- Purpose: hold a safety laser scanner head down behind the tail skirt of a feed robot, and hold the middle of that skirt.
- Datum: the scanner's vertical axis, at its mounting face.
- Scanner: 0.7 kg, four M5 threads, 80 mm apart lengthwise and 56 crosswise, screwed from above. It must stay level.
- Support: an upright 10 mm steel web, its face 296 mm toward the robot's middle.
- Skirt: two small brackets are welded on, one a side. Their soles are upright, 55 mm either side of the centreline, and run from 40 to 90 mm outward of the axis. They are 35 mm wide and slope down outward at 29°, from 33 mm above the mounting face to 16 mm below it.
- Room: the skirt's inside lies 110 mm outward. A moving bumper plate passes 36 mm above the mounting face.
- Load: 300 N up or down at the outer end, from a kick at the skirt.
- Wet and dirty; painted. 100 a year.

This is a cantilever nearly 390 mm long with little height above it. A flat 4 mm strip 110 mm wide would see 300 N x 388 mm = 116 Nm on 293 mm³, about 400 MPa, and fold. Turning both edges up makes it a channel 27 mm high. The modulus rises to about 1,540 mm³ and the stress falls to 76 MPa, with 9 mm left under the bumper plate.

The turned-up edges also give the skirt's brackets what they need: upright faces 110 mm apart. The arm runs 92 mm past the scanner's axis, so it passes the whole length of each bracket's sole, and ends 18 mm short of the skirt. Its edges are flat only from 9 mm above the mounting face, where the bend ends, up to 27 mm, so a little under half of each sole lies flat on metal. That part is welded along the sole's upper edge and inner end. The rest has the bend or nothing behind it, and stays unwelded.

The scanner screws to the flat underside through four 5.5 mm holes. It is S235 sheet, laser cut and bent twice with a 5 mm inside radius, and its inner end is welded to the web.

The model, in CadQuery:

```python
"""Tail arm. The origin lies on the scanner's axis, at its mounting face; x points outward and z down, so the flanges stand up on the robot."""

import cadquery as cq

CROSS_X = 1049
SHELF_T = 4
GUARD_X = {1: 1460, -1: 1345}
GUARD_ARM = (110, 27)
GUARD_SCREWS = (80, 56)
GUARD_ARM_X = {1: 1512, -1: 1437}  # where the arms end, from the robot's middle; each carries the middle of a skirt too

CLEAR = {3: 3.4, 4: 4.5, 5: 5.5, 6: 6.6, 8: 9, 10: 11, 12: 13.5, 14: 15.5, 16: 17.5}  # tapped holes are drawn at the thread's diameter


def channel(length, width, height, t):
    """Runs along x with its back on z = 0 and its flanges toward -z."""
    r = t + 1  # inside radius of the bends
    inside = (
        cq.Workplane("XY", origin=(0, 0, -height))
        .box(length, width - 2 * t, height - t, centered=(True, True, False))
        .edges("|X and >Z")
        .fillet(r)
    )
    return (
        cq.Workplane("XY", origin=(0, 0, -height))
        .box(length, width, height, centered=(True, True, False))
        .edges("|X and >Z")
        .fillet(r + t)
        .cut(inside)
    )


end = -1

length = GUARD_ARM_X[end] - CROSS_X
result = (
    channel(length, *GUARD_ARM, SHELF_T)
    .translate((CROSS_X + length / 2 - GUARD_X[end], 0, 0))
    .copyWorkplane(cq.Workplane("XY"))
    .rarray(*GUARD_SCREWS, 2, 2)
    .hole(CLEAR[5])
)
```
